Design the shaft of a drone motor. It ties the rotor's cap to two bearings and centres the propeller. Heights are from the mounting face.

- Bearings: 6 mm bores at 0.5 to 5.5 and 18 to 23. The rotor must slip out of them by hand.
- Cap: bore 6.0 H6 from 23.5 to 30.1, with a 0.3 mm chamfer at its top, then a counterbore of 7.4 mm up to the propeller seat at 31.6. The cap must not shift on the shaft.
- Propeller: 4 mm bore above the seat.
- Circlip for a 6 mm shaft: 0.7 thick, at -0.2 to 0.5, clamped there by other parts, so it must float in the shaft.
- Collar: its 6.1 mm recess takes the shaft's lower end and has its floor at -1.7. An M3 screw through it reaches up to 2.8 and pulls with 1 kN.

The propeller pulls upward with 37 N. The motor works wet, from -20 to 100 °C. We need 3,000 a year.

The journals need a hard, true surface that resists rust, so I use 420 stainless, turned, hardened at journals and groove, then ground in one holding.

The journals are 5.99 mm, a hand fit in the bearings. Above 24 mm the seat is 6.03 mm and presses into the cap. A flange 7.3 mm across and 1 mm thick takes the clamp: 1,000 N on the 7.6 mm² between it and the chamfered bore is 131 MPa, which aluminium 6061-T6 stands. A relief under the flange lets the wheel run out.

The pilot is 3.99 mm. Its 0.5 mm root radius lies below the seat, clear of the propeller.

The clip's groove is 1.3 mm wide, leaving the clip 0.15 mm free below and 0.45 mm above. The lower end stops at -1.2, so the collar can draw up by 0.5 mm. The M3 thread is 5.5 mm deep.

The model, in OpenSCAD:

```openscad
// Shaft.

$fn = 96;

MOTOR_LENGTH = 38.7;  // from the collar to the pilot's tip
LEAD_IN = 0.3;
M3 = 3.0;
M3_PITCH = 0.5;
M3_MOUTH = 3.4;  // countersink on the tapped holes
SHAFT_D = 6.0;
LOWER_BEARING_Z = 0.5;
COLUMN_TOP = 23.0;
CAP_TOP = 31.6;  // propeller seat
SHIM_T = 0.5;
HUB_Z = COLUMN_TOP + SHIM_T;
TAP_DRILL = M3 - M3_PITCH;
DRILL_POINT = 118;
JOURNAL_D = SHAFT_D - 0.01;  // 0 to 0.013 of play in the bearings, so that the bell comes off by hand
// circlip DIN 471, 6 x 0.7; it keeps the bell on if the screw is out
CLIP_T = 0.7;
CLIP_GROOVE_D = 5.7;
CLIP_Z = LOWER_BEARING_Z - CLIP_T;
CLIP_GROOVE_Z = CLIP_Z - 0.15;
CLIP_GROOVE_W = 1.3;  // 0.5 wider than the standard's: the clamped clip lies free of both flanks at all limits
COLLAR_PROUD = 3.2;
COLLAR_RECESS = 1.5;
DRAW = 0.5;  // between the shaft's end and the floor of that recess
SHAFT_Z = CLIP_Z - COLLAR_RECESS + DRAW;
SHAFT_TOP = MOTOR_LENGTH - COLLAR_PROUD;
// 4 g6 for the propeller's bore; its rounded root lies below the seat
PILOT_D = 4.0 - 0.01;
PILOT_ROOT = 0.5;
SEAT_D = SHAFT_D + 0.03;  // pressed into the cap
FLANGE_D = 7.3;
FLANGE_T = 1.0;
FLANGE_TOP = CAP_TOP - PILOT_ROOT;
FLANGE_Z = FLANGE_TOP - FLANGE_T;
// run-out for the grinding wheel
RELIEF_D = 5.7;
RELIEF_W = 0.8;
SEAT_Z = HUB_Z + 0.5;  // the press seat begins here
// depths
SHAFT_THREAD = 5.5;
SHAFT_DRILL = 7.0;
eps = 0.01;

// Half section of a blind M3 hole that goes in along +z: countersink, thread, drilled end and point.
module tapped_hole(thread, drill) {
    sink = (M3_MOUTH - M3) / 2;
    point = TAP_DRILL / 2 / tan(DRILL_POINT / 2);
    polygon([
        [-eps, -eps], [M3_MOUTH / 2, -eps], [M3_MOUTH / 2, 0], [M3 / 2, sink], [M3 / 2, thread],
        [TAP_DRILL / 2, thread], [TAP_DRILL / 2, drill], [0, drill + point], [-eps, drill + point]
    ]);
}

r = JOURNAL_D / 2;
seat = SEAT_D / 2;
pilot = PILOT_D / 2;
flange = FLANGE_D / 2;

module section() {
    difference() {
        polygon(concat(
            [[0, SHAFT_Z], [r - LEAD_IN, SHAFT_Z], [r, SHAFT_Z + LEAD_IN], [r, SEAT_Z], [seat, SEAT_Z],
             [seat, FLANGE_Z], [flange, FLANGE_Z], [flange, FLANGE_TOP]],
            // rounded root of the pilot
            [for (a = [270 : -360 / $fn : 180])
                [pilot + PILOT_ROOT * (1 + cos(a)), FLANGE_TOP + PILOT_ROOT * (1 + sin(a))]],
            [[pilot, SHAFT_TOP - LEAD_IN], [pilot - LEAD_IN, SHAFT_TOP], [0, SHAFT_TOP]]
        ));
        translate([CLIP_GROOVE_D / 2, CLIP_GROOVE_Z])
            square([r, CLIP_GROOVE_W]);
        translate([RELIEF_D / 2, FLANGE_Z - RELIEF_W])
            square([r, RELIEF_W]);
        translate([0, SHAFT_Z])
            tapped_hole(SHAFT_THREAD, SHAFT_DRILL);
    }
}

module shaft() {
    rotate_extrude()
        section();
}

shaft();
```
